- Holds the outer bearing of an upright swivel axis in an animated figure. One serves the head, one the tail.
- Datum: the swivel axis; x toward the supporting post.
- Bearing: a bought two-bolt flange unit, 113 x 60 mm, on the outer face. Its M10 bolts sit at x ±45 and are driven from outside.
- A 28 mm collar turns with the shaft, through the plane of the plate.
- Post: 25.4 mm square steel, centred at x 92, on the inner face.
- At the tail, a 19 mm round steel post also stands on the inner face, at x -11, y 34. A 31.75 mm wide beam supports the outer face from x 70 outward.
- Load: 500 N level, 18 mm from the plate's middle, plus 120 N along the axis.
- Damp air. 60 a year.

One flat shape serves both places, laser-cut from 6.35 mm S235, which welds to the post and takes M10 threads. The bolts go straight into the plate, because a nut inside the swivel would be hard to hold.

The critical section is beside the post, where the plate is 56 mm wide. The level load gives 9 N m and the axial load about 9.5 N m. Over 376 mm³ that is 49 MPa.

A 30 mm centre hole leaves the collar 1 mm all round. The plate swells to 50 mm each side of the middle near the axis, which makes room for the round post. It then tapers toward the square post and ends 7 mm beyond it, enough for a weld.

CAD program (FreeCAD, mm):

```python
"""Swivel plate."""

import math

import FreeCAD as App
import Part
from FreeCAD import Vector

PLATE = 6.35
OVAL_BOLTS = 90
COLLAR_HOLE = 30
SWIVEL_POST = 92
OVAL_HOLES = [(-OVAL_BOLTS / 2, 0), (OVAL_BOLTS / 2, 0)]


def rounded_outline(corners, radius):
    points = [Vector(x, y, 0) for x, y in corners]
    arcs = []
    for i, corner in enumerate(points):
        to_previous = (points[i - 1] - corner).normalize()
        to_next = (points[(i + 1) % len(points)] - corner).normalize()
        inward = (to_previous + to_next).normalize()
        half_angle = to_previous.getAngle(to_next) / 2
        setback = radius / math.tan(half_angle)
        start = corner + to_previous * setback
        middle = corner + inward * (radius / math.sin(half_angle) - radius)
        end = corner + to_next * setback
        arcs.append((start, middle, end))

    edges = []
    for i, (start, middle, end) in enumerate(arcs):
        edges.append(Part.Arc(start, middle, end).toShape())
        edges.append(Part.makeLine(end, arcs[(i + 1) % len(arcs)][0]))
    return Part.Face(Part.Wire(edges))


OVAL_SEAT = [(COLLAR_HOLE, [(0, 0)]), (10, OVAL_HOLES)]  # M10
outline = rounded_outline([(-66, -20), (-14, -50), (SWIVEL_POST + 20, -20), (SWIVEL_POST + 20, 20), (-14, 50), (-66, 20)], 10)
thickness = PLATE
holes = OVAL_SEAT

part = outline.extrude(Vector(0, 0, thickness))
for diameter, places in holes:
    for x, y in places:
        part = part.cut(Part.makeCylinder(diameter / 2, thickness + 2, Vector(x, y, -1)))

result = part
Part.show(result)
```
